- Insulates one end of a wound stator core and shapes the wire's turn over each tooth.
- Two per motor: 40,000 a year.
- Datum: core end face and axis. Twelve teeth, 13 wide, run from radius 39 to 53.5; the bore is Ø74.
- Fixing points: Ø3 holes on radius 55.5, at four tooth centres 90° apart.
- The slots have their own liners, fitted first: 0.25 mm film that lies on the slot walls and stands 2.5 mm out of the core. The ring must not overhang the slots there.
- Each tooth gets 45 turns of 0.98 mm wire in up to five layers, pulled tight. The wire must not slip toward the bore.
- At least 3 mm must stay open between neighbouring teeth at the bore, to feed wire.
- Wire tails and links are tied down at the outside.
- Up to 130 °C; must not feed a flame.
- Height limit: 11 mm off the core; at the front end, the bearing keeper's screw heads begin at 11.1 mm.

Twelve separate caps would mean twelve fittings, so one moulded ring serves the whole core end. PA6-GF30 V0 is stiff under wire tension, insulates and is flame-retardant.

Each tooth has a saddle 3.5 mm high with edges rounded to 1.2 mm, so the enamel does not bend over a sharp corner. A cheek 7 mm high and 16.5 mm wide stops the wire at the bore and leaves 3.5 mm to the next cheek.

Outside, a rim 1.5 mm thick at its foot and 1.2 mm at the top rises 9.5 mm, above the outermost layer at 8.4 mm. Twelve notches 4 mm wide let tails through and hold the lacing.

Four Ø3.08 pegs press into the Ø3 holes and hold the ring until the wire traps it. The saddles are cored from below to 1.5 mm walls, which avoids sink marks and keeps the ring flat.

The part in CadQuery (millimetres):

```python
"""Tooth insulator. One ring for each end of the core: a rim with a saddle for every tooth, notched for the coils' tails and their lacing, and pegged to the yoke."""

from math import radians, tan
import cadquery as cq

LEAD_IN = 0.5
MOUTH = 0.3  # chamfer on the pegs' ends, measured across; LEAD_IN is its length
TEETH = 12
TOOTH_W = 13
SHOE_R = 39
YOKE_R = 53.5
PEGS, PEG_D, PEG_R, PEG_L, PEG_PRESS = 4, 3, 55.5, 3, 0.08
SADDLE_H, CHEEK_T, CHEEK_W, CHEEK_H, RIM_H, RIM_NOTCH_W = 3.5, 1.5, 16.5, 7, 9.5, 4  # 3.5 between cheeks for the needle
HALF_SLOT = 180 / TEETH


def lean(length, angle):
    return length * tan(radians(angle))


def forward(z):
    """A plane at z that faces down, toward the core; its y is the piece's -y."""
    return cq.Plane(origin=(0, 0, z), xDir=(1, 0, 0), normal=(0, 0, -1))


def around(part, radius, count, start_angle=0):
    """Copies of a part, turned about the ring's axis."""
    shape = part.val()
    return (
        cq.Workplane("XY")
        .polarArray(radius, start_angle, 360, count)
        .eachpoint(lambda loc: shape.moved(loc))
    )


def saddle_pockets():
    """Cored from the sole, to an even wall."""
    x, y = (SHOE_R + YOKE_R) / 2, (TOOTH_W - CHEEK_T) / 4
    profile = (
        cq.Sketch()
        .push([(x, -y), (x, y)])
        .rect(YOKE_R - SHOE_R, (TOOTH_W - 3 * CHEEK_T) / 2)
        .reset()
        .vertices()
        .fillet(1)
        .reset()
    )
    return (
        cq.Workplane("XY")
        .placeSketch(profile)
        .extrude(SADDLE_H - CHEEK_T, taper=3)
        .faces(">Z")
        .edges()
        .fillet(0.5)
    )


def saddle():
    """On the end of the tooth along +x: the wire's bed, and the cheek that keeps it from the bore."""
    bed = (
        cq.Workplane("XY")
        .center((SHOE_R + YOKE_R) / 2, 0)
        .rect(YOKE_R - SHOE_R + CHEEK_T, TOOTH_W)
        .extrude(SADDLE_H, taper=1)
        .edges("|X")
        .edges(">Z")
        .fillet(1.2)
    )
    cheek = (
        cq.Workplane("XY")
        .center(SHOE_R - CHEEK_T / 2, 0)
        .rect(CHEEK_T, CHEEK_W)
        .extrude(CHEEK_H, taper=1)
    )
    return bed.union(cheek)


peg, notch = (PEG_D + PEG_PRESS) / 2, RIM_NOTCH_W / 2
gap = (
    cq.Workplane("YZ")
    .workplane(offset=YOKE_R)
    .polyline([(-notch - 0.5, RIM_H), (-notch, RIM_H / 2), (notch, RIM_H / 2), (notch + 0.5, RIM_H)])
    .close()
    .extrude(4 * CHEEK_T)
    .edges("|X")
    .edges("<Z")
    .fillet(1)
)
foot = (
    cq.Workplane("XY")
    .placeSketch(cq.Sketch().rect(PEG_D + 0.5, 2 * PEG_D).vertices().fillet(1).reset())
    .extrude(CHEEK_T, taper=1)
    .union(
        cq.Workplane("XZ")
        .polyline([(0, 0), (peg, 0), (peg, LEAD_IN - PEG_L), (peg - MOUTH, -PEG_L), (0, -PEG_L)])
        .close()
        .revolve(360, (0, 0, 0), (0, 1, 0))
    )
)
rim = (
    cq.Workplane("XY")
    .polygon(TEETH, 2 * (YOKE_R + CHEEK_T), circumscribed=True)
    .extrude(RIM_H, taper=1)
    .cut(
        cq.Workplane(forward(RIM_H))
        .polygon(TEETH, 2 * (YOKE_R + lean(RIM_H, 1)), circumscribed=True)
        .extrude(RIM_H, taper=1)
    )
)
insulator = (
    rim.cut(around(gap, 0, TEETH, start_angle=HALF_SLOT))
    .union(around(saddle(), 0, TEETH))
    .cut(around(saddle_pockets(), 0, TEETH))
    .union(around(foot, PEG_R, PEGS))
)

result = insulator
```
